Where a drone's landing post meets its chassis, four M5 screws at the corners of a 40 mm square pull the deck down towards the belly, and this part keeps the two apart round each screw. It stands between the flange of an angle bar and the deck's underside, 42.4 mm higher, both with 5.5 mm holes, and the angle's upright face passes 8 mm from the screw's axis. It bears the screw's clamping force of about 5 kN plus 0.7 kN in a hard landing, indoors in a dry bay; the yearly need is 40.

This is a short column in compression, so a plain tube does the job. The bore is 5.5 mm, like the holes above and below it, so the long screw passes freely.

With 10 mm outside, the section is 55 mm², and 5.7 kN gives 104 MPa. That is well under the yield of 6061-T6, about 240 MPa. An 8 mm tube would have only 26.5 mm² and see 215 MPa, too close to yield. At 10 mm the spacer also stands 3 mm clear of the angle's upright face, so it drops in without a fight.

The length of 42.4 mm matters most, because four unequal spacers would bend the deck as the screws are tightened. Turning from bar gives square ends and an even length, and 40 a year is an easy batch.

CAD program (build123d, mm):

```python
"""Post spacer."""

from build123d import *

BOOM = 40
M5_CLEAR = 5.5
BUSH_FLANGE = 2
END_PLAY = 0.4
GAP = BOOM + 2 * BUSH_FLANGE + END_PLAY
SPAR_T = 2
POST_SPACER_D = 10
POST_SPACER_L = GAP - SPAR_T
d = POST_SPACER_D
wall = (POST_SPACER_D - M5_CLEAR) / 2
length = POST_SPACER_L

with BuildPart() as part:
    with BuildSketch():
        Circle(d / 2)
        Circle(d / 2 - wall, mode=Mode.SUBTRACT)
    extrude(amount=length)

result = part.part
```
